- An owner carries an 8.8 kg robotic mower with one hand, by its tail. This is what the hand holds.
- Datum: the chassis underside, on the centreline, above the drive axle; y runs backward, z up, mm. The ground is at z -83.
- Fixing points: two flat bosses at (±57, 118), z 0, each with a pilot 12.5 deep for a 3.9 mm screw from below.
- The chassis' rear wall rises from z 0 at y 124.
- The battery hatch ends at y 111 and must come off with the handle in place.
- The outer shell's tail overhangs to about y 160, from z 32 up.
- Stay at least 40 above the ground.
- Load: 86 N steady, twice that in a jerk.
- Mud, wet hands, sun. 30,000 a year.

A U-shaped bar behind the chassis suits the two given bosses. It is 102 mm wide inside, and, seen from above, the fingers have about 17 mm between bar and rear wall. It ends 152 mm behind the axle, under the shell's tail.

With the bar close under the chassis, those 17 mm would be all the finger room, and too little: a finger is up to about 20 mm thick at its middle joint, and a bar handle wants about 30 mm, so only the fingertips would hook in. The bar therefore sits 25 mm below the chassis, from 42 to 58 above the ground. That opens 30 mm between the bar and the chassis' lower rear edge, and still keeps the 40 above the ground.

It is injection moulded in PP-GF30, as a channel open below: 16 mm high, 11 mm wide, with 2.8 mm walls. This gives a stout bar without a thick section that would sink, and the tool needs no slide. The upper edges are rounded by 2 mm for the hand. The fingers bear on the lower ones when they lift, and square edges would press into them, so the two outer lower edges are rounded by 1.5 mm. The tool's parting line runs at the top of that round, and steps down to the foot of each post.

Two posts, 13 mm across at the foot, reach up to the bosses. The hand pulls about 28 mm behind the screws. With 43 N on each side, a post's rear edge bears 43 × 28 / 5.8 = 208 N, which leaves about 165 N in the screw. A jerk doubles that, so the screws' hold needs a pull test. A mower that hangs nose down pulls 33 mm below the bosses, and the posts' upper ends are 5.8 mm in radius: 43 × 33 / 5.8 = 245 N in each screw, and 490 N in a jerk, which the test must cover.

CAD program (CadQuery, mm):

```python
"""Handle. A channel, open below, on two screwed posts. Here z = 0 is the ground, and the chassis underside is at z = 83."""

import math
import cadquery as cq

SIDES = (1, -1)
REAR_Z = 83
HANDLE_ROOT, HANDLE_Z, HANDLE_PLAN = (57, 118), (42, 58), [(62, 110), (62, 139, 14), (40, 152, 30)]  # the bar hangs low, which leaves 30 for the fingers


def mirrored(half):
    """A whole outline from the corners of its left half."""
    return [*half, *((-p[0], *p[1:]) for p in reversed(half))]


def outline(corners, z, inset=0):
    """A wire at z through convex corners (x, y) or (x, y, radius), counterclockwise from a sharp one, moved inward by inset."""
    points = [cq.Vector(*c[:2]) for c in corners]
    wire = cq.Workplane("XY", origin=(0, 0, z))
    for k, (p, corner) in enumerate(zip(points, corners)):
        before, after = (p - points[k - 1]).normalized(), (points[(k + 1) % len(points)] - p).normalized()
        turn = math.atan2(before.cross(after).z, before.dot(after))
        inward = cq.Vector(0, 0, 1).cross(before + after).normalized()
        p = p + inward * (inset / math.cos(turn / 2))
        radius = max(corner[2] - inset, 0.3) if len(corner) > 2 else 0
        reach = radius * math.tan(turn / 2)
        a, b = p - before * reach, p + after * reach
        wire = wire.lineTo(a.x, a.y) if k else wire.moveTo(a.x, a.y)
        if radius:
            mid = p + inward * (radius * (1 / math.cos(turn / 2) - 1))
            wire = wire.threePointArc((mid.x, mid.y), (b.x, b.y))
    return wire.close().val()


def slope(degrees):
    return math.tan(math.radians(degrees))


def prism(corners, z0, z1, draft, inset=0):
    """The outline, of its size at z0, raised to z1; it narrows by draft on the way."""
    start = outline(corners, z0, inset)
    end = outline(corners, z1, inset + (z1 - z0) * slope(draft))
    return cq.Workplane(obj=cq.Solid.makeLoft([start, end], True))


def peg(d, z0, z1, x=0, y=0, draft=0):
    """A round boss or core pin, d across at z0, that narrows toward z1."""
    base = cq.Plane(origin=(x, y, z0), xDir=(0.6, 0.8, 0), normal=(0, 0, 1))
    if draft:
        solid = cq.Solid.makeCone(d / 2, d / 2 - (z1 - z0) * slope(draft), z1 - z0)
    else:
        solid = cq.Solid.makeCylinder(d / 2, z1 - z0)
    return cq.Workplane(obj=solid.moved(base.location))


low, high = HANDLE_Z
x, y = HANDLE_ROOT
plan = mirrored(HANDLE_PLAN)
inner = mirrored([(62, 80), *HANDLE_PLAN[1:]])


def ahead(edge):
    """All that lies ahead of the handle's ends, with a drafted face at edge."""
    return (
        cq.Workplane("YZ")
        .polyline([
            (edge - 60, low - 1),
            (edge, low - 1),
            (edge + (high - low + 2) * slope(0.6), high + 1),
            (edge - 60, high + 1),
        ])
        .close()
        .extrude(100, both=True)
    )


part = prism(plan, low, high, 1).cut(prism(inner, low, high, -1, 11)).cut(ahead(y))
part = part.faces(">Z").edges("not <Y").fillet(2)
part = part.faces("<Z").edges("not <Y").fillet(1.5)  # the fingers bear on these
for side in SIDES:
    part = part.union(peg(13, low, REAR_Z, side * x, y, 1))

channel = prism(plan, low, high - 2.8, 1, 2.8).cut(prism(inner, low, high, -1, 8.2)).cut(ahead(y + 7))
part = part.cut(channel)

# The screws' bores are still 8 wide at the heads' seats
for side in SIDES:
    part = part.cut(peg(8.8, low, REAR_Z - 3, side * x, y, 0.6)).cut(peg(4.3, low, REAR_Z, side * x, y))

result = part
```
